At the mouth of a telescopic arm, something must guide the inner bar, finish the tube's end and keep the bar from coming out. Depths are from the tube's end face.

- Tube: outside 17.6 × 10 mm with 0.8 mm corners; bore 15.6 × 8 mm, front corners bevelled by 1.2 mm.
- A window in the tube's 1 mm front wall is 10 mm wide and 3 mm high, centred 6.1 mm deep. It may be used for holding.
- The bar is 13.2 × 5 mm, centred, and slides by hand.
- A shoe on the bar's inner end must stop at a depth of 2.7 mm. Its front has a notch 8.2 mm wide for anything that reaches deeper; with the shoe at its stop, the notch ends at a depth of 7.3 mm.
- The bar is already through this part when the part goes into the tube.
- Outward pull at the stop: 50 N.
- Folded, the arm rests on a mirror here, front down, and dips by 1.3° toward the tube's mouth.
- 200,000 a year, in damp rooms.

Acetal is chosen because the piece must slide on the bar, bend as a snap and not scratch a mirror.

A 1 mm flange covers the tube's end with the same outline, but the middle 9.4 mm of its front stand 0.2 mm proud, with a rounded slope on each side. Below it a spigot 2.7 mm deep presses into the bore by 0.05 mm, and its end face is the shoe's stop. The opening is 13.4 × 5.2 mm at the mouth, 0.1 mm a side round the bar.

The proud middle keeps the tube off the mirror. The flange's lowest line lies 0.7 mm beyond the tube's end, so with a flush front the acetal would lead the tube's aluminium edge at 1.3° by only 0.016 mm, less than the tolerances of either piece. Standing proud, it leads by 0.21 mm. That lifts the folded arm by 0.2 mm here, 34 mm from its hinge, so it dips by 1.0° instead of 1.3°; the arm's designer is asked to take 1.0° as its folded angle.

The flange's front corners stay flush, because the rim of the arm's head passes them when the head is wide open and the bar is about 3 mm out. It clears them by 0.22 mm; a front that is proud over its full width would leave 0.02 mm. The rim is round, so it clears the raised middle by over 0.5 mm.

A press fit alone could creep loose, so a tongue 7.8 mm wide reaches down the front and carries a barb. The barb stands 0.5 mm into the window and catches 0.2 mm under its upper edge, so it drops in at any tolerance. Over the 7 mm that are straight in the window's edge, 50 N press with 14 MPa. The tongue is 0.95 mm thick at its root and thins to 0.5 mm at the tip, which lets it bend inward past the tube's wall without touching the bar. A slide in the mould frees the barb's catching face.

The part in CadQuery (millimetres):

```python
"""Collar. z points out of the tube, whose end face is at z = 33.3 (SLEEVE_TOP); the front faces -Y."""

from math import cos, radians
import cadquery as cq

SEAT_DRAFT = 0.5
LEAD_IN = 0.3
PLAY = 0.1                      # a side, between moulded faces that run or slip together
CATCH_PLAY = 0.2                # behind a barb, so that it drops in at any tolerance
GRIP = 0.05                     # of a press fit, across
SLEEVE_W, SLEEVE_T, SLEEVE_WALL, SLEEVE_CORNER, BORE_CORNER = 17.6, 10, 1, 0.8, 0.4
BORE_W, BORE_T = SLEEVE_W - 2 * SLEEVE_WALL, SLEEVE_T - 2 * SLEEVE_WALL
VEE = 1.2                       # the bore's front corners are bevelled to a vee way for the shoe
SLEEVE_TOP = 33.3
WINDOW_H = 3
WINDOW_Z = 27.2
FLANGE_T = 1
FLANGE_PROUD = 0.2              # in front, so that the flange lies on the mirror and the tube doesn't
PROUD_W, PROUD_SLOPE, PROUD_R = 12, 1, 3    # only the middle is proud, so that the open head's rim clears the corners
MOUTH = SLEEVE_TOP + FLANGE_T
STROKE = 14.3
PLUG_TOP = 3.6
SLIDER_W, SLIDER_T, SLIDER_CORNER = 13.2, 5, 0.5
SHOE_L = 12.7
COLLAR_END = PLUG_TOP + STROKE + SHOE_L
TONGUE_W, TONGUE_T, TONGUE_TIP, TONGUE_SLIT, TONGUE_ROOT = 7.8, 0.95, 0.6, 1, 0.6
BARB_H, BARB_LAND, BARB_L = 0.55, 0.7, 2.3
BARB_AT = WINDOW_Z + WINDOW_H / 2 - CATCH_PLAY


def bore_section(play=0, vee_play=0):
    """The sleeve's bore, or what lies in it with play a side."""
    x, y, vee = BORE_W / 2 - play, BORE_T / 2 - play, VEE - 2 * play + vee_play / cos(radians(45))
    return (
        cq.Sketch()
        .polygon([(x - vee, -y), (x, vee - y), (x, y), (-x, y), (-x, vee - y), (vee - x, -y), (x - vee, -y)])
        .vertices(">Y")
        .fillet(BORE_CORNER)
        .reset()
    )


front, tip = (PLAY - BORE_T) / 2, BARB_AT - BARB_L
spigot = bore_section(-GRIP / 2, -GRIP / 2)

# raised middle of the front, which runs out in rounded slopes
x, y = PROUD_W / 2, -SLEEVE_T / 2
flange = (
    cq.Sketch()
    .polygon([
        (-SLEEVE_W / 2, -y), (-SLEEVE_W / 2, y), (-x, y), (PROUD_SLOPE - x, y - FLANGE_PROUD),
        (x - PROUD_SLOPE, y - FLANGE_PROUD), (x, y), (SLEEVE_W / 2, y), (SLEEVE_W / 2, -y), (-SLEEVE_W / 2, -y),
    ])
    .vertices("<X or >X")
    .fillet(SLEEVE_CORNER)
    .reset()
    .vertices(cq.selectors.BoxSelector((-x - 0.001, y - 1, -1), (x + 0.001, y + 0.001, 1)))
    .fillet(PROUD_R)
    .reset()
)
collar = (
    cq.Workplane("XY", origin=(0, 0, SLEEVE_TOP))
    .placeSketch(flange)
    .extrude(FLANGE_T)
    .edges(">Z")
    .fillet(LEAD_IN)
)

# spigot that is pressed into the sleeve and stops the shoe
collar = (
    collar.union(
        cq.Workplane("XY", origin=(0, 0, SLEEVE_TOP))
        .placeSketch(spigot)
        .extrude(COLLAR_END - SLEEVE_TOP)
    )
    .edges("<Z")
    .chamfer(LEAD_IN)
)
seat = (
    cq.Sketch()
    .rect(SLIDER_W + 2 * PLAY, SLIDER_T + 2 * PLAY)
    .vertices()
    .fillet(SLIDER_CORNER)
    .reset()
)
collar = collar.cut(
    cq.Workplane("XY", origin=(0, 0, MOUTH))
    .placeSketch(seat)
    .extrude(COLLAR_END - MOUTH, taper=-SEAT_DRAFT)
)

# tongue in a notch of the spigot; its tip is thinned, to clear the slider as it snaps in
root = SLEEVE_TOP - TONGUE_ROOT
notch = (
    cq.Workplane("XY", origin=(0, -SLEEVE_T / 4, root))
    .rect(TONGUE_W + 2 * TONGUE_SLIT, SLEEVE_T / 2)
    .extrude(COLLAR_END - root, taper=-SEAT_DRAFT)
)
tongue = (
    cq.Workplane("YZ")
    .polyline([
        (front, SLEEVE_TOP), (front + PLAY, tip), (front + TONGUE_TIP, tip), (front + TONGUE_T - PLAY / 2, BARB_AT),
        (front + TONGUE_T, root), (front + TONGUE_T, SLEEVE_TOP),
    ])
    .close()
    .extrude(TONGUE_W / 2, both=True)
)

# barb that shows in the sleeve's window
barb = (
    cq.Workplane("YZ")
    .polyline([
        (front + LEAD_IN, BARB_AT), (front - BARB_H, BARB_AT), (front - BARB_H, BARB_AT - BARB_LAND),
        (front + PLAY, tip), (front + LEAD_IN, tip),
    ])
    .close()
    .extrude(TONGUE_W / 2 - PLAY, both=True)
)

result = collar.cut(notch).union(tongue).union(barb)
```
